- Carries a propeller and the rotor of a tiny quadcopter motor, and limits the rotor's end float.
- Heights in mm from the motor's mounting face, toward the propeller.
- Bearings: bore 1.492 to 1.500, inner rings 2.2 across, outer rings 3.3 inside; end faces at 0 and 6.7. The shaft must slide out for repair.
- Retaining clip: DIN 6799 size 1.2, 0.3 thick, just below 0. A 3.2 hole gives room beyond it.
- Rotor bell: bore 2.00, 1.7 long, for a permanent fit next to the bearing.
- Propeller: sits on the bell; hub 3.8 long, gripping with a land of 1.485 bore at its far end. Changed by hand.
- Thrust 1.1 N toward the mounting face, torque 6.7 mN m, 42,000 rpm.
- Quantity: 80,000 a year.

Three fits on one thin axis ask for a turned shaft, hardened and ground, in 420 stainless steel.

The journal is 1.49 mm, so it slides in any bearing within tolerance. A flange, 2.7 mm across, bears on the inner ring and clears the outer one by 0.3 mm all round. It takes the thrust and stops the bell. At the other end a 0.4 mm groove holds the 0.3 mm clip, so the end float is 0.1 mm.

The bell gets a seat of its own, 2.02 mm across, for a 0.02 mm press. Being thicker than the propeller's end, it lets the bell pass over that end freely.

The propeller's end is 1.500 to 1.504 mm, never under size, which keeps 0.015 to 0.019 mm of interference in the hub. It runs to 12.9 mm, 0.4 mm beyond the hub, so the whole land grips.

CAD program (FreeCAD, mm):

```python
"""Motor shaft."""

import FreeCAD as App
import Part
from FreeCAD import Vector

TUBE_END = 6.7
LEAD_IN, LEAD_STEP = 0.3, 0.1  # length and rise of the cone that starts each press
BELL_TOP = 8.7
SHAFT_D, SHAFT_FROM, SHAFT_TO = 1.5, -1.3, 12.9  # takes propellers with the standard 1.5 mm bore
JOURNAL_D = SHAFT_D - 0.01  # slides in the bearings, whose bore is 1.492 to 1.5
BELL_BORE, SHAFT_PRESS = 2, 0.02  # the bell is pressed on a seat of its own
SEAT_TO = BELL_TOP - 0.1
FLANGE_D, FLANGE_TO = 2.7, 7  # stops the bell and bears on the inner ring, so that the shaft alone sets the end float
CLIP_GROOVE_D = 1.2
CLIP_GROOVE_W = 0.4


def turned(profile):
    """A solid of revolution about z from (radius, z) points."""
    points = [Vector(r, 0, z) for r, z in profile]
    face = Part.Face(Part.makePolygon(points + points[:1]))
    return face.revolve(Vector(0, 0, 0), Vector(0, 0, 1), 360)


def make_shaft():
    journal, groove, seat, tip = JOURNAL_D / 2, CLIP_GROOVE_D / 2, (BELL_BORE + SHAFT_PRESS) / 2, SHAFT_D / 2
    return turned([(0, SHAFT_FROM), (journal - 0.2, SHAFT_FROM), (journal, SHAFT_FROM + 0.2), (journal, -CLIP_GROOVE_W), (groove, -CLIP_GROOVE_W), (groove, 0), (journal, 0),
                   (journal, TUBE_END), (FLANGE_D / 2, TUBE_END), (FLANGE_D / 2, FLANGE_TO), (seat, FLANGE_TO), (seat, SEAT_TO - LEAD_IN), (seat - LEAD_STEP, SEAT_TO), (tip, SEAT_TO),
                   (tip, SHAFT_TO - LEAD_IN), (tip - LEAD_IN, SHAFT_TO), (0, SHAFT_TO)])


result = make_shaft()
Part.show(result)
```
